Behind the spinning roller of a robot vacuum, grit that was missed has to be held back until the air takes it. This part does that along the rear edge of the suction mouth.

- x runs rearward, y across the robot from its centre line, z up from the floor.
- It sits under a flat plastic frame at z 5. The mouth's rear edge is at x 25 and the mouth is 150 mm wide. The flat goes on to x 44.
- Four countersunk ST2.2 screws come from below, at x 33 and y ±22.5 and ±67. Their heads are 3.8 mm across and 1.1 mm high, and must not stand proud.
- Two felt pads of 6 x 22 x 2 mm are glued underneath, at x 33 and y ±50.
- The frame can sink until those pads touch the floor. Only the weight of the floating roller unit, about 2 N, presses it down.
- Hard floors must not be scratched. Wet grit is normal.
- 50,000 a year.

Something has to reach almost to the floor and must not scratch it, so the part is a soft lip. TPE is flexible, does not scratch, and moulds in a simple two-plate tool.

The lip stands at the mouth's edge and ends 1.8 mm above the floor, level with the felt pads. It tapers from 2.4 mm at its root to 0.8 mm at the tip. When the pads reach the floor the frame has sunk 1.8 mm; the lip has come down with them and need not bend.

A longer lip would hold the frame up. If it ended 0.9 mm above the floor, it would be 2.9 mm high and would have to give way by up to 0.9. Even a lip only 0.8 mm thick all the way up, in a soft TPE of 1.6 MPa, buckles at π² x 1.6 x (0.8³ / 12) x 148 / (4 x 2.9²) = 3 N, and the roller unit presses with about 2 N. The frame would stand on its lip, with the pads clear of the floor.

Behind it a flat strip, 1.2 mm thick, lies on the frame as far as x 38, wide enough for screws and pads. The countersinks are 1.1 mm deep, so the heads lie flush and no steel comes near the floor. At 148 mm the part spans the mouth to within 1 mm at each end.

The model, in CadQuery:

```python
"""Scraper."""

import cadquery as cq

BIG = 2.9  # thread-forming screws, ISO 7049
SMALL = 2.2
CLEAR = {BIG: 3.2, SMALL: 2.5}
SUNK_HEAD = 1.1  # the height of a countersunk head, ISO 7050 ST2.2
ROLLER_HALF = 72.0
FRAME_Z = 5.0
MOUTH_X = (-10.0, 25.0)
SCRAPER_X = 33.0
SCRAPER_T = 1.2
LINT_PAD_T = 2.0
SCRAPER_SCREWS = (-67, -22.5, 22.5, 67)

low = FRAME_Z - SCRAPER_T
tip = low - LINT_PAD_T  # level with the felt pads; a longer lip would hold them off the floor
underside = cq.Plane(origin=(SCRAPER_X, 0, low), xDir=(1, 0, 0), normal=(0, 0, -1))

scraper = (
    cq.Workplane("XZ")
    .polyline([
        (MOUTH_X[1], FRAME_Z),
        (SCRAPER_X + 5, FRAME_Z),
        (SCRAPER_X + 5, low),
        (MOUTH_X[1] + 2.4, low),
        (MOUTH_X[1] + 0.9, tip),
        (MOUTH_X[1] + 0.1, tip),
    ])
    .close()
    .extrude(ROLLER_HALF + 2, both=True)
    # countersunk for ISO 7050 heads, so that no steel comes near the floor
    .copyWorkplane(cq.Workplane(underside))
    .pushPoints([(0, y) for y in SCRAPER_SCREWS])
    .cskHole(CLEAR[SMALL], SMALL + 2 * SUNK_HEAD, 90)
)

result = scraper
```
